In the frame of a riderless test bicycle, this tube links the bottom bracket to the saddle. Heights run up its axis from the bottom bracket's axis: it stands on a 48 mm round shell lying crosswise, where a 45 mm down tube also joins it from the front, meets a 35 mm top tube from the front at 379 mm and a 22 mm stay that rises from behind at 63° to it, their axes crossing at 405 mm, and ends at 440 mm in a pinch clamp of 32 mm bore and 15 mm height. A standard 27.2 mm seat post reaches down to 350 mm, must slide for height and lock, and carries the saddle at 630 mm, where people who catch the machine pull with up to 300 N fore or aft; two tubes are needed a year.

The clamp asks for 32 mm outside and the post for 27.2 mm inside. Tube of 32 × 2.5 mm in 6061-T6 has a 27 mm bore, so only 0.1 mm a side is left to cut. I saw it, cope the foot to the 48 mm shell and weld it. The top 100 mm is bored to 27.2 after welding, because the heat of the joints pulls the tube out of round; that covers the post's 90 mm of insertion and lets it go 10 mm lower, no more.

At the top tube's joint the pull gives 300 × 251 = 75 N m. The bored section has a modulus of 1,538 mm³, so the stress is 49 MPa. Welding softens 6061-T6 there to a yield of about 110 MPa, still 2.2 times as much; the frame is solution treated and aged after its last weld and before the boring, which brings back about 240 MPa.

A slit 2.5 mm wide lets the clamp close the tube on the post. It cuts the rear wall only and is 22 mm deep, so it ends at 418 mm: 7 mm past the clamp, and 9 mm above the stay's edge at 409 mm. The stay's weld, with a leg of 3 to 4 mm, thus ends at least 5 mm short of it. A slit 28 mm deep would end only 3 mm above the stay's edge, and the weld would run into its end, where a crack can start.

CAD program (build123d, mm):

```python
"""Seat tube, lying along x: x is the height from the bottom bracket's axis, +y points to the rear, and z runs along the shell."""

from collections import namedtuple
from build123d import *

BB_D = 48
SEAT_TUBE = 440
SEAT_TUBE_D = 32
POST_D = 27.2
SEAT_TUBE_WALL = 2.5
POST_SEAT = 100
SEAT_SLIT = 22  # ends 9 above the stay's edge, clear of its weld
SLIT = 2.5
X, Y, Z = Vector(1, 0, 0), Vector(0, 1, 0), Vector(0, 0, 1)
BOTTOM = (Align.CENTER, Align.CENTER, Align.MIN)
Cope = namedtuple("Cope", "at axis d")


def facing(at, z_dir, x_dir=None):
    return Plane(Vector(at), x_dir=x_dir, z_dir=Vector(z_dir)).location


def round_bar(a, b, d, mode=Mode.ADD):
    a, b = Vector(a), Vector(b)
    with Locations(facing(a, b - a)):
        Cylinder(d / 2, (b - a).length, align=BOTTOM, mode=mode)


def cope(copes):
    """Cuts the saddle in which a tube or lug meets another tube."""
    for c in copes:
        round_bar(c.at - c.axis * 150, c.at + c.axis * 150, c.d, Mode.SUBTRACT)


def tube(points, d, wall=0.0, bend=0):
    """A straight or bent tube or rod through the given corners."""
    points = [Vector(p) for p in points]
    with BuildLine() as line:
        FilletPolyline(points, radius=bend) if len(points) > 2 else Line(*points)
    with BuildSketch(Plane(points[0], z_dir=points[1] - points[0])) as section:
        Circle(d / 2)
        if wall:
            Circle(d / 2 - wall, mode=Mode.SUBTRACT)
    sweep(section.sketch, line.wire())


SEAT_COPES = [Cope(Vector(), Z, BB_D)]

with BuildPart() as part:
    tube([Vector(), X * SEAT_TUBE], SEAT_TUBE_D, SEAT_TUBE_WALL)
    round_bar(X * (SEAT_TUBE - POST_SEAT), X * SEAT_TUBE, POST_D, Mode.SUBTRACT)
    cope(SEAT_COPES)
    with BuildSketch(Plane(X * SEAT_TUBE, x_dir=X, z_dir=Y)):
        SlotOverall(2 * SEAT_SLIT, SLIT)
    extrude(amount=SEAT_TUBE_D, mode=Mode.SUBTRACT)

result = part.part
```
